Each landing leg of the drone needs a fitting at its top. The datum is the point where the leg's axis meets the underside of a 4 mm frame plate.

- The leg is a 25 mm tube, leaning outwards by 19.5 degrees as it goes down. Its end lies 34 mm from the datum along the axis.
- The plate has three 5.5 mm holes in line with the lean: 19 mm inboard, and 2 and 31 mm outboard.
- A battery rack's wall stands beside the fitting, 15 mm from the leg's axis. The fitting also carries the rack, by two M5 nuts in that wall, 9 mm below the plate, 6.5 mm inboard and 18.5 mm outboard.

When one skid lands first, the leg pushes up with 1,160 N and bends the fitting with about 150 N m at the plate. Mud and rain are normal. We build 240 a year.

One piece has to join plate, leg and rack, so I mill it from 30 mm 6061 plate: a flange under the frame and a leaning stem for the tube. At this thickness its side lies flat on the rack's wall.

The flange is 64 by 18 mm. Three M5 threads enter from above and two 5.5 mm cross holes pass between them to the rack's nuts. Rocking about the flange's outer edge puts about 1.3 kN on the innermost screw, which an M5 holds.

The stem is 30 mm square with corners rounded to 5 mm. It takes the tube 58 mm deep in a 25.5 mm bore, bonded, with one rivet against pulling out. Where the tube ends, the stem alone carries the bending, at roughly 50 MPa. Fillets of 8 mm ease the corners under the flange. Seat and screw holes are drilled in a jig, because the lean must match on all four legs.

CAD program (CadQuery, mm):

```python
"""Leg socket."""

import math
import cadquery as cq

EDGE = 0.5  # lead-in chamfers
PITCH = {3: 0.5, 4: 0.7, 5: 0.8, 6: 1, 8: 1.25}  # metric coarse
CLEAR = {3: 3.4, 4: 4.5, 5: 5.5, 6: 6.6, 8: 9}
RIVET_HOLE = 4.1
GEAR_D = 25
GEAR_PLAY = 0.5
LEG_LEAN = 19.5
FITTING_W, FITTING_L, FITTING_STOP, FITTING_RIVET, FITTING_FILLET = 30, 92, 34, 76, 8
SOCKET_ROUND = 5
LEG_FLANGE, LEG_FLANGE_T, LEG_SCREWS, RACK_SCREWS = (-26, 38), 18, (-19, 2, 31), (-6.5, 18.5)


def turned(point, degrees):
    """A point of a plane, turned about the origin."""
    c, s = math.cos(math.radians(degrees)), math.sin(math.radians(degrees))
    return (point[0] * c - point[1] * s, point[0] * s + point[1] * c)


def drilled(at, along, *side):
    """The cutter of a hole, with the drill's point, from the (diameter, station) points of its side."""
    d, depth = side[-1]
    points = [(0, 0), *((diameter / 2, station) for diameter, station in side), (0, depth + 0.3 * d)]
    cutter = cq.Workplane("XZ").polyline(points).close().revolve(360, (0, 0, 0), (0, 1, 0))
    return cutter.val().moved(cq.Plane(at, normal=along).location)


def tapped(at, along, size, length):
    """A thread of that length, in a hole drilled two pitches deeper."""
    d = round(size - PITCH[size], 1)
    return drilled(at, along, (size, 0), (size, length), (d, length), (d, length + 2 * PITCH[size]))


def on_leg(across, along):
    """A point of a gear fitting, which lies in its xy plane: outward across the leg, and up along it."""
    return (*turned((across, along), LEG_LEAN), 0)


def tube_seat(at, along, diameter, depth):
    d = diameter + GEAR_PLAY
    return drilled(at, along, (d + 2 * EDGE, 0), (d, EDGE), (d, depth))


def fitting_rivet(along):
    return drilled(on_leg(FITTING_W / 2, along), on_leg(-1, 0), (RIVET_HOLE, 0), (RIVET_HOLE, 4))


LEG_SOCKET_HOLES = [tube_seat(on_leg(0, -FITTING_L), on_leg(0, 1), GEAR_D, FITTING_L - FITTING_STOP), fitting_rivet(-FITTING_RIVET)]
LEG_SOCKET_HOLES += [tapped((x, 0, 0), (0, -1, 0), 5, 10.4) for x in LEG_SCREWS]
LEG_SOCKET_HOLES += [
    drilled((x, -LEG_FLANGE_T / 2, FITTING_W / 2), (0, 0, -1), (CLEAR[5], 0), (CLEAR[5], FITTING_W + 1))
    for x in RACK_SCREWS
]

leg = (
    cq.Workplane("XY")
    .box(FITTING_W, FITTING_L - 8, FITTING_W)
    .translate((0, -(FITTING_L + 8) / 2, 0))
    .rotate((0, 0, 0), (0, 0, 1), LEG_LEAN)
)

socket = (
    cq.Workplane("XY")
    .box(LEG_FLANGE[1] - LEG_FLANGE[0], LEG_FLANGE_T, FITTING_W)
    .translate((sum(LEG_FLANGE) / 2, -LEG_FLANGE_T / 2, 0))
    .union(leg)
)

# the corners between leg and flange
socket = (
    socket.edges("|Z")
    .filter(lambda e: abs(e.Center().y + LEG_FLANGE_T) < 0.01 and LEG_FLANGE[0] + 1 < e.Center().x < LEG_FLANGE[1] - 1)
    .fillet(FITTING_FILLET)
)

# the flanks of the leg, and on along the underside of the flange
socket = (
    socket.edges()
    .filter(lambda e: abs(e.Center().z) > 1 and 10 - FITTING_L < e.Center().y < 0.1 - LEG_FLANGE_T)
    .fillet(SOCKET_ROUND)
)

for hole in LEG_SOCKET_HOLES:
    socket = socket.cut(hole)

result = socket
```
